The middle of a levelling rod on a robot arm.

- Datum: the line between the rod's two pins, 800 mm apart; the arm lies on one side of it.
- Ends: joined for good to two flat eyes of mild steel. Each eye's neck ends 70 from its pin, is 40 wide in the plane of the rod's swing and 30 thick, and may be turned on its pin to any angle.
- Obstacles, with the arm run onto its stops: the edge of a disc of 250 comes to 5 from the line on the arm's side, 225 from the lower pin. The edge of a hub of 82 comes to 4 from it, 256 from the upper pin.
- Load: 3 kN, push or pull.
- Indoors, in card dust. 160 a year.

A straight tube, 35 mm deep in the plane of swing, would lie 17.5 to the arm's side of the line and strike both obstacles. So the rod bows away from the arm.

One bend at the middle is the cheapest bow. Each leg leans out by 4°, and the bend has a radius of 200. Near the disc the tube has moved out by 225 x tan 4° = 15.7, which leaves about 3 mm; at the hub about 4 remain. These gaps only occur on the stops.

The price is bending, as the load now passes 27.5 off the tube's middle: 3,000 x 27.5 = 82 N m. A 35 x 30 x 3 tube takes that at 28 MPa, plus 9 from the direct load. S235 bears it easily and welds well.

The tube is as thick as the eyes, 30, and 5 narrower than their necks, which leaves a ledge for the weld. A 4 mm hole near one end lets hot air out as it is welded shut.

The model, in build123d:

```python
"""Rear rod tube. Z runs along the rod, and the tube bows toward +X, away from the arm.
The origin is midway between the tube's ends; the line between the pins lies at x = -4.9."""

import math
from build123d import *

UPPER_ARM = 800
EYE_NECK = (40, 70)
ROD_TUBE = (35, 30, 3)
VENT = 4
VENT_SET = 40
REAR_BOW, REAR_BOW_R = 4, 200  # the rod's legs lean out by this angle, to one bend of this radius, so that it clears the disc and the hub when the arm is on its stops
REAR_TUBE_SPAN = UPPER_ARM - 2 * EYE_NECK[1] * math.cos(math.radians(REAR_BOW))


def rod(d, z0, z1):
    return Solid.make_cylinder(d / 2, abs(z1 - z0), Plane((0, 0, min(z0, z1))))


def on(frame, points=((0, 0),), z=0):
    """Places at points of a frame's XY plane, lifted by z."""
    return [frame * Pos(x, y, z) for x, y in points]


def cut(tool, points=((0, 0),), z=0, frame=Location()):
    with Locations(*on(frame, points, z)):
        add(tool, mode=Mode.SUBTRACT)


def box_tube(w, h, wall, r=None):
    with BuildSketch() as sketch:
        RectangleRounded(w, h, r or 2 * wall)
        RectangleRounded(w - 2 * wall, h - 2 * wall, (r or 2 * wall) - wall, mode=Mode.SUBTRACT)
    return sketch.sketch


REAR_TUBE_FOOT = Pos(0, 0, -REAR_TUBE_SPAN / 2) * Rot(0, REAR_BOW, 0)

half = REAR_TUBE_SPAN / 2
section = REAR_TUBE_FOOT * box_tube(*ROD_TUBE)
with BuildPart() as part:
    with BuildLine(Plane.XZ) as path:
        FilletPolyline((0, -half), (half * math.tan(math.radians(REAR_BOW)), 0), (0, half), radius=REAR_BOW_R)
    sweep(section, path.line)
    cut(rod(VENT, 0, 60), frame=REAR_TUBE_FOOT * Pos(0, 0, VENT_SET) * Rot(0, 90, 0))

result = part.part
```
